Each leg of a 22 kg spraying drone hangs from its arm by this part. The datum is the arm tube's axis midway between two clamps, x outward and z up. The tube is 30 mm thick; the clamps, 6 mm long and 44 mm wide, stand at x = ±20 with flat undersides at z = -19.5, and their M3 screws come down at y = ±18.5. A 4 mm dowel enters the tube's underside at x = -9. The leg is a 30 x 4 mm strip, its upper corners rounded to 6 mm, whose outer face starts at x = 0, z = -19.5 and runs down and outward, 25 degrees from upright, with M4 holes 7 and 21 mm along it. A hard landing pushes up with 280 N at x = 130, z = -260. Wet fields; 800 a year.

The landing force wants to swing the leg outward, so I put the metal on the leg's outer side: a wedge 26.5 mm deep, milled from 6061-T6 and anodised. The leg pivots on the wedge's lower edge, 117 mm inboard of the force, which gives 33 N m. The screws lie 22 and 8 mm from that edge, so the upper one takes 33,000/(22 + 8²/22) = about 1.3 kN. Its M4 thread is 9.5 mm deep.

The leg lies in a 30.3 mm channel. Cheeks 1.65 mm thick stop it twisting sideways, and the channel's closed top takes its upward push.

A 7 mm flange, 44 mm wide like the clamps, holds the four M3 threads. Below it the body narrows to 33.6 mm to save weight. Between the clamps a pad rises to 0.2 mm under the tube: it supports the dowel close to the tube but leaves the gripping to the clamps.

The model, in FreeCAD:

```python
"""Leg bracket. A wedge under two ring clamps; the leg lies in a slanted channel between its cheeks.
Its origin is 19.5 mm under the tube's axis, level with the clamps' undersides. Places named _R count from the drone's centre."""

import FreeCAD as App
import Part
from FreeCAD import Vector

PITCH = {3: 0.5, 4: 0.7, 6: 1}
CLAMP_Z = 19.5
RING_W, RING_T, RING_BOLT = 44, 6, 18.5
PIN_GRIP = 0.02
LEG_PIN = (4, 10)
LEG_PIN_R = 266
LEG_RING_R = (255, 295)
LEG_W = 30
LEG_SPLAY = 25
LEG_CORNER = 6
LEG_TOP_R = 275
LEG_BOLTS = (7, 21)
BRACKET_SIDE = [(250, -27.5), (279, -46), (291, -46), (302, -27.5)]
BRACKET_PAD_Z, BRACKET_FLANGE, BRACKET_W, BRACKET_TAP = -15.2, 7, 33.6, 9.5


def rod(start, way, d, length):
    """A cylinder that starts at a point and runs one way."""
    return Part.makeCylinder(d / 2, length, start, way)


def rounded_block(length, width, height, radius):
    """A block centred on the origin, standing on z = 0, with its upright edges rounded."""
    block = Part.makeBox(length, width, height, Vector(-length / 2, -width / 2, 0))
    upright = [e for e in block.Edges if abs(e.CenterOfMass.z - height / 2) < 1e-6]
    return block.makeFillet(radius, upright)


LEG_FACE = App.Placement(Vector(LEG_TOP_R, 0, -CLAMP_Z), App.Rotation(Vector(0, 1, 0), 90 - LEG_SPLAY))  # X runs down the leg's outer face, Z into the bracket
BRACKET_R = sum(LEG_RING_R) / 2
BRACKET_HOLES = [Vector(r - BRACKET_R, side * RING_BOLT, 0) for r in LEG_RING_R for side in (-1, 1)]
BRACKET_FACE = App.Placement(Vector(-BRACKET_R, 0, CLAMP_Z), App.Rotation()) * LEG_FACE
LEG_PIN_SEAT, LEG_PIN_DEPTH = Vector(LEG_PIN_R - BRACKET_R, 0, BRACKET_PAD_Z + CLAMP_Z), 13


def bracket_wedge(top=0):
    """The wedge as seen across the arm, up to a height over the clamps' seats."""
    corners = [(r - BRACKET_R, z + CLAMP_Z) for r, z in BRACKET_SIDE]
    corners = [(corners[0][0], top)] + corners + [(corners[-1][0], top)]
    points = [Vector(x, -RING_W / 2, z) for x, z in corners]
    side = Part.Face(Part.makePolygon(points + points[:1]))
    wedge = side.extrude(Vector(0, RING_W, 0))
    lower = [e for e in wedge.Edges if abs(e.CenterOfMass.y) < 1e-6 and e.CenterOfMass.z < -1]
    return wedge.makeFillet(2, lower)


def bracket_pad():
    return rounded_block(LEG_RING_R[1] - LEG_RING_R[0] - RING_T - 2, LEG_W, BRACKET_PAD_Z + CLAMP_Z, 3)


def bracket_channel():
    channel = rounded_block(RING_W, LEG_W + 0.3, RING_W, LEG_CORNER - 0.5)
    channel.translate(Vector(RING_W / 2 - 0.1, 0, -RING_W))
    return channel.transformed(BRACKET_FACE.toMatrix())


bracket = bracket_wedge()
for y in (-BRACKET_W / 2 - RING_W, BRACKET_W / 2):
    bracket = bracket.cut(Part.makeBox(2 * RING_W, RING_W, RING_W, Vector(-RING_W, y, -BRACKET_FLANGE - RING_W)))
bracket = bracket.fuse(bracket_pad()).removeSplitter()
bracket = bracket.cut(bracket_channel())

down = Vector(0, 0, -1)
for hole in BRACKET_HOLES:
    bracket = bracket.cut(rod(hole, down, 3, BRACKET_FLANGE))
bracket = bracket.cut(rod(LEG_PIN_SEAT, down, LEG_PIN[0] - PIN_GRIP, LEG_PIN_DEPTH))

inward = BRACKET_FACE.Rotation.multVec(Vector(0, 0, 1))
for s in LEG_BOLTS:
    start = BRACKET_FACE.multVec(Vector(s, 0, 0))
    bracket = bracket.cut(rod(start, inward, 4, BRACKET_TAP))
    bracket = bracket.cut(rod(start, inward, 4 - PITCH[4], BRACKET_TAP + 1.2))

result = bracket.removeSplitter()
Part.show(result)
```
